- Folding blade of a two-blade drone rotor, 840 mm across, that turns anticlockwise seen from above.
- Datum: the fold bolt's axis, 34 mm from the rotor's axis and parallel to it.
- A bronze bush, 12.03 mm outside and 8 mm long, is pressed into the root. Washers bear on both its ends.
- The hub's jaw is open at the sides and ends 20.5 mm inward of the bolt. The blade must swing 90° each way.
- Lift: 30 N in hover at 2,700 rpm, 72 N at 4,200 rpm, where the blade is thrown outward with about 3.4 kN. Inflow in hover is about 6.7 m/s.
- Blades are paired by weight, so they must repeat closely.
- Smoke, ash and sun.
- 600 a year.

Blades that must match in weight and twist, 600 a year, justify a mould. Glass-filled nylon gives the stiffness and can be gated at the root, where a 4 mm flat is left for it.

The eye decides the root. It is 36 mm wide and 6 mm thick, with an 18 mm boss 8 mm thick. Less the 12 mm bore that is 156 mm², so 3.4 kN makes 22 MPa. The bore is reamed to 11.97 mm for the bush. The rounded back swings at under 19 mm, inside the jaw's 20.5.

Pitch is 230 mm. At three quarters of the radius that sets 6.6° against 4.3° of inflow in hover, and the camber adds the rest of the lift. The chord is widest, 76 mm, at 128 mm radius, and falls to 11 mm at the tip. Both edges keep a 0.9 mm land, where the mould parts.

CAD program (CadQuery, mm):

```python
"""Blade CCW."""

import math
import cadquery as cq

ROTOR_D = 840
ROTOR_PITCH = 230
BOLT_X = 34
BLADE_ROOT_W, BLADE_ROOT_T, BLADE_BOSS_D, BLADE_BOSS_H, BLADE_NECK, BLADE_EDGE, BLADE_CAMBER = 36, 8, 18, 1, 20, 0.9, 0.55  # 3.4 kN at 4200 rpm is 22 MPa across the eye
BLADE_SEAT = 11.97
BLADE_ROWS = [(46, 32, 16, 5.5, 0), (56, 33, 16.3, 5.8, 0), (68, 39, 17.5, 5.9, 0.25), (82, 50, 20, 5.7, 0.65), (100, 66, 24.5, 5.3, 0.92), (128, 76, 27, 5, 1),
              (170, 73, 26, 4.7, 1), (220, 65, 23, 4.3, 1), (270, 56, 20, 3.9, 1), (320, 46, 16, 3.4, 1), (365, 37, 12.5, 2.9, 1), (395, 29, 9, 2.4, 1),
              (411, 21, 5, 2, 1), (ROTOR_D / 2, 11, -1, 1.6, 1)]


def aerofoil(radius, chord, lead, thick, share, hand):
    """A blade's section, sheared to its helix angle, with a narrow land at each edge for the mould's parting."""
    slope, camber = share * ROTOR_PITCH / (2 * math.pi * radius), thick - BLADE_EDGE
    shape = [(0, 0), (0.04, 0.45), (0.12, 0.8), (0.3, 1), (0.55, 0.82), (0.8, 0.42), (1, 0)]
    upper, lower = ([cq.Vector(radius - BOLT_X, hand * (lead - u * chord), (lead - u * chord) * slope + side * BLADE_EDGE / 2 + side * part * camber * v) for u, v in shape]
                    for side, part in ((1, 0.5 + BLADE_CAMBER * share), (-1, 0.5 - BLADE_CAMBER * share)))
    steps = [0, 0.07, 0.16, 0.34, 0.57, 0.81, 1]
    return cq.Wire.assembleEdges([
        cq.Edge.makeSpline(upper, parameters=steps),
        cq.Edge.makeLine(upper[-1], lower[-1]),
        cq.Edge.makeSpline(lower[::-1], parameters=[1 - s for s in steps[::-1]]),
        cq.Edge.makeLine(lower[0], upper[0]),
    ])


hand = 1

r = BLADE_ROOT_W / 2
root = (
    cq.Workplane("XY")
    .moveTo(-2, -r)
    .lineTo(BLADE_NECK - 2, -r)
    .tangentArcPoint((BLADE_NECK, -r + 2), relative=False)
    .lineTo(BLADE_NECK, r - 2)
    .tangentArcPoint((BLADE_NECK - 2, r), relative=False)
    .lineTo(-2, r)
    .tangentArcPoint((-r, 2), relative=False)
    .lineTo(-r, -2)  # with a flat for the gate
    .tangentArcPoint((-2, -r), relative=False)
    .close()
    .extrude(BLADE_ROOT_T / 2 - BLADE_BOSS_H, both=True, taper=2)
)
boss = cq.Workplane("XY").circle(BLADE_BOSS_D / 2).extrude(BLADE_ROOT_T / 2, both=True)
blade = cq.Solid.makeLoft([aerofoil(*row, hand) for row in BLADE_ROWS])
seat = cq.Workplane("XY").circle(BLADE_SEAT / 2).extrude(BLADE_ROOT_T, both=True)

result = root.union(boss).union(cq.Workplane(obj=blade)).cut(seat)
```
